Design the side cover for a robot's elbow. Behind it are a motor, a belt and wiring that service staff must reach.

All places are from the elbow axis, x forward and z up, on a flat casting face.

- Face: x from −113 to 43, up to z = 188; its lower rear corner is cut off from about (−111, 9) to (−77, −35)
- Opening to cover: x −99 to 12, z 44 to 158; in front of about x = −60 its lower edge steps up to z = 75, above the barrel and the thread at (−46, 69)
- A round motor barrel on the axis, about Ø134 at the face and slightly tapered, stands 61 mm out of it. Milling of the face leaves a ring of Ø136, 2 mm high, round its root. Its end lid must stay free, and no step should show where cover and barrel meet
- M4 threads at (29, 165), (−97, 165), (−106, 86), (−85, 15), (−46, 69), (29, 79)
- Screws have a Ø5.5 shoulder, 4 mm from face to head, and heads Ø8.5 × 2.4, to be sunk
- Foam seal, 1 mm when closed
- IP65, painted, 800 a year

The barrel makes this more than a lid. The cover's edge is hollowed to R68.7, which leaves almost 0.7 mm to the ring at the barrel's root and about 1.9 mm to the barrel itself. The screws have 0.45 mm of play to each side in their Ø6.4 holes, so it sits on the seal without rubbing, if only just. From its flat top a collar then rises 9 mm along the barrel, with an 8 mm hollow fillet. With the skirt's draft there too, the gap to the tapering barrel would open to almost 4 mm at the collar's end, and with an edge of 2 mm a step of almost 6 mm would show. So the face toward the barrel leans the other way, shaped by the core half: 3°, from R68.7 at the rim, which keeps it clear of the ring, to R67.3 at the collar's end. The inner side of that wall has only 1° of draft, from R70.2 at the rim. This makes the wall 1.5 mm thick at the rim and 2.5 mm at the roof; with the usual 2.5 mm at the rim and 3° it would grow to 4 mm there, and sink marks would show. The collar's outside comes in from R72.5 at its foot to R68.3 at its end, with the hollow behind it kept about 2.5 mm below the surface. That leaves a joint line of 1.2 mm and an edge of 1 mm, so a step of 2.2 mm still shows. Cover and collar are 26 mm high together, well short of the barrel's end at 61 mm.

Such a shape, at this volume, is moulded: PC-ABS with outer walls of 2.5 mm. The skirt has 3° of draft and the top edge a 7 mm radius, as much as its tightest corner takes. Nothing is undercut, so a two-plate mould does it.

Six wells sink the screw heads onto 3 mm floors, which with the seal make up the 4 mm shoulder. The well at (−106, 86) lies close to the edge and is open to the side; the other five are closed.

The part in CadQuery (millimetres):

```python
"""Elbow cover. x and z run from the elbow axis; the casting face lies at y = -46, and the cover stands out toward -y from its rim at y = -47."""

import math
import cadquery as cq


def polar(r, angle, at=(0, 0)):
    return at[0] + r * math.cos(math.radians(angle)), at[1] + r * math.sin(math.radians(angle))


DRAFT = 1.5
COVER_WALL, COVER_FLOOR = 2.5, 3
GASKET = 1
SCREW_HEAD, SCREW_SHOULDER = 8.5, 5.5
COVER_HOLE = SCREW_SHOULDER + 0.9
ELBOW_RIGHT = -46
ELBOW_R = 68
ELBOW_COVER_H = 17
ELBOW_DRAFT, ELBOW_EDGE = 3, 7
# An outline is a list of arcs (u, v, radius), anticlockwise; a negative radius is hollow.
# The outline reaches in past the ring at the barrel's root; hollow() then turns out the side that faces the barrel
ELBOW_COVER = [(31.5, 177.5, 10), (-102.5, 177.5, 10), (-94.5, 19, 18), (-77, -18, 8), (0, 0, 2.5 - ELBOW_R), (31.5, 72.5, 10)]
ELBOW_SCREWS = [(29, 165), (-97, 165), (-85, 15), (-46, 69), (29, 79)]
EDGE_SCREW = (-106, 86)
RIM = ELBOW_RIGHT - GASKET
TOP = RIM - ELBOW_COVER_H
# Half section of the barrel: local x is the radius, local y runs along the barrel's axis
SECTION = cq.Plane(origin=(0, 0, 0), xDir=(*polar(1, 97)[:1], 0, polar(1, 97)[1]), normal=(-polar(1, 97)[1], 0, polar(1, 97)[0]))


def prism(arcs, start, end, inset=0):
    """An extruded outline of arcs that are joined by their tangents, with draft toward its end."""
    normals = [
        math.degrees(math.atan2(b[1] - a[1], b[0] - a[0]) - math.acos((a[2] - b[2]) / math.dist(a[:2], b[:2])))
        for a, b in zip(arcs, arcs[1:] + arcs[:1])
    ]
    path = cq.Workplane("XZ", origin=(0, start, 0))
    for k, (u, v, r) in enumerate(arcs):
        first = normals[k - 1]
        sweep = (normals[k] - first) % 360 - (360 if r < 0 else 0)
        a, middle, b = [polar(r - inset, first + sweep * share, (u, v)) for share in (0, 0.5, 1)]
        path = (path.lineTo(*a) if k else path.moveTo(*a)).threePointArc(middle, b)
    return path.close().extrude(start - end, taper=ELBOW_DRAFT)


def turned(profile):
    """A revolved profile of points (radius, level)."""
    return cq.Workplane(SECTION).polyline(profile).close().revolve(360, (0, 0, 0), (0, 1, 0))


def screw_wells(wall, floor):
    """Wells for the screw heads, or with wall the towers round them. One near the edge is open to the side."""
    top = ELBOW_COVER_H + 1
    r = SCREW_HEAD / 2 + 0.4 + wall + top * math.tan(math.radians(DRAFT))
    return (
        cq.Workplane("XZ", origin=(0, RIM - top, 0))
        .pushPoints(ELBOW_SCREWS)
        .circle(r)
        .pushPoints([(EDGE_SCREW[0] - 7, EDGE_SCREW[1])])
        .slot2D(14 + 2 * r, 2 * r)
        .extrude(floor - top, taper=DRAFT)
    )


def hollow(r, lean):
    """The side that faces the barrel: r off the barrel at the rim, and leaning toward it from there."""
    ends = [(ELBOW_R + r - depth * math.tan(math.radians(lean)), RIM - depth) for depth in (-2, ELBOW_COVER_H + 12)]
    return turned([(0, ends[0][1]), *ends, (0, ends[1][1])])


# The collar by which the cover flows into the barrel that it lies against, with a fillet of 8 at its root
bend = math.atan2(9, 4.2)
setback = 8 * math.tan(bend / 2)
collar = (
    cq.Workplane(SECTION)
    .moveTo(ELBOW_R - 5, TOP + 10)
    .lineTo(ELBOW_R + 16, TOP + 10)
    .lineTo(ELBOW_R + 14, TOP)
    .lineTo(ELBOW_R + 4.5 + setback, TOP)
    .tangentArcPoint((ELBOW_R + 4.5 - setback * math.cos(bend), TOP - setback * math.sin(bend)), relative=False)
    .lineTo(ELBOW_R + 0.3, TOP - 9)
    .lineTo(ELBOW_R - 5, TOP - 9)
    .close()
    .revolve(360, (0, 0, 0), (0, 1, 0))
    .intersect(prism(ELBOW_COVER, RIM, TOP - 12))
)
holes = (
    cq.Workplane("XZ", origin=(0, RIM, 0))
    .pushPoints(ELBOW_SCREWS + [EDGE_SCREW])
    .circle(COVER_HOLE / 2)
    .extrude(ELBOW_COVER_H)
)
outside = (
    prism(ELBOW_COVER, RIM, TOP)
    .faces("<Y")
    .edges()
    .fillet(ELBOW_EDGE)
    .union(collar)
    .cut(hollow(0.7, 3))  # drawn from the core half
    .cut(screw_wells(0, COVER_FLOOR))
    .cut(holes)
)

inset = COVER_WALL - 0.1
inner_profile = [(-5, -10), (13, -10), (10, -COVER_WALL), (7, -2.2), (4.5, -1.2), (2.4, 0.3), (-5, 0.3)]
inner_collar = turned([(ELBOW_R + r, TOP - h) for r, h in inner_profile]).intersect(
    prism(ELBOW_COVER, RIM + 1, TOP - 12, inset)
)
inside = (
    prism(ELBOW_COVER, RIM + 1, TOP + COVER_WALL, inset)
    .faces("<Y")
    .edges()
    .fillet(ELBOW_EDGE - COVER_WALL)
    .union(inner_collar)
    .cut(hollow(2.2, -1))  # little draft, so that the wall stays thin at the roof
    .cut(screw_wells(2, -2))
)

result = outside.cut(inside)
```
